A robot vacuum's fan draws through a moulded duct that stands open side down on the chassis floor, and this gasket seals its foot. Seen from above, with the fan's axis as origin, the duct's outer outline joins a circle of 20 mm radius to a rectangle from x -11 to 18 and y 0 to 52.1 with 2.5 mm corners. The walls are 2 mm thick and end 1 mm above the flat floor; outside them 0.5 mm is free. Inside, the pressure falls up to 5,000 Pa below the room's, and any leak robs the brush of suction. The duct is screwed down once and stays there. 30,000 a year are needed.

The joint is flat but follows an odd outline, so a ring cut from foam sheet on a steel-rule die fits it better than a cord laid by hand.

The foam is 1.5 mm thick and is pressed into the 1 mm under the walls. Squeezing it by a third closes small waves in the floor and the duct's foot, yet pushes back only gently.

The band is 2.6 mm wide: 0.3 mm beyond the wall's outside and 0.3 mm beyond its inside. The wall therefore still stands fully on foam if the ring is glued down slightly off its place. The outer edge also stays within the free 0.5 mm.

Circle and rectangle are joined into one closed ring with a single opening. There is no butt joint that could leak, and no strip crosses the air stream.

The model, in build123d:

```python
"""Duct gasket. x and y count from the robot's centre, so the fan's axis stands at FAN_AT; z = 0 is the floor under the foam."""

import math
from build123d import *

DRAFT = 0.6  # degrees
OUTLET = (16, 35.5, 41, 48)
FAN_AT = (25, -118)
DUCT_FRONT_Y = -65.9


def dot(at, d):
    return [(at[0], at[1], d / 2)]


def rect(x0, y0, x1, y1, r=1):
    return [(x, y, r) for x in (x0 + r, x1 - r) for y in (y0 + r, y1 - r)]


def grown(circles, by):
    return [(x, y, r + by) for x, y, r in circles]


def outline(circles):
    """The arcs and common tangents round the circles."""
    angle = 0.01
    here = max(circles, key=lambda c: c[0] * math.cos(angle) + c[1] * math.sin(angle) + c[2])
    tangents = []
    while True:
        turns = [(round((math.atan2(c[1] - here[1], c[0] - here[0]) - math.acos((here[2] - c[2]) / d) - angle) % math.tau, 9), -d, c)
                 for c in circles if (d := math.dist(c[:2], here[:2])) > abs(here[2] - c[2]) + 1e-9]
        if not turns:
            return Wire.make_circle(here[2], Plane((here[0], here[1], 0)))
        turn, _, following = min(turns)
        if (angle := angle + turn) > math.tau + 0.01:
            break
        tangents.append((here, following, angle))
        here = following
    on = lambda c, a: (c[0] + c[2] * math.cos(a), c[1] + c[2] * math.sin(a))
    edges = []
    for (first, second, a), (_, _, b) in zip(tangents, tangents[1:] + tangents[:1]):
        edges += [Edge.make_line(on(first, a), on(second, a)), Edge.make_three_point_arc(on(second, a), on(second, a + (b - a) % math.tau / 2), on(second, b))]
    return Wire(edges)


def prism(circles, z0, z1, draft=DRAFT, on=Plane.XY):
    """The outline extruded from z0 to z1, narrowing by the draft (a negative one widens it)."""
    less = abs(z1 - z0) * math.tan(math.radians(draft))
    start = outline(circles).moved(Pos(0, 0, z0))
    if not draft:
        return on.location * Solid.extrude(Face(start), (0, 0, z1 - z0))
    if len(circles) == 1:
        (x, y, r), = circles
        return on.location * Solid.make_cone(r, r - less, abs(z1 - z0), Plane((x, y, z0), x_dir=(1, 0, 0), z_dir=(0, 0, z1 - z0)))
    return on.location * Solid.make_loft([start, outline(grown(circles, -less)).moved(Pos(0, 0, z1))], ruled=True)


def cut(*solids):
    add(list(solids), mode=Mode.SUBTRACT)


def intake_outline(more=0):
    return [grown(rect(OUTLET[0] - 2, FAN_AT[1], OUTLET[2] + 2, DUCT_FRONT_Y, 2.5), more), dot(FAN_AT, 2 * (20 + more))]


with BuildPart() as seal:
    add([prism(o, 0, 1.5, 0) for o in intake_outline(0.3)])
    cut(*[prism(o, 0, 1.5, 0) for o in intake_outline(-2.3)])

result = seal.part
```
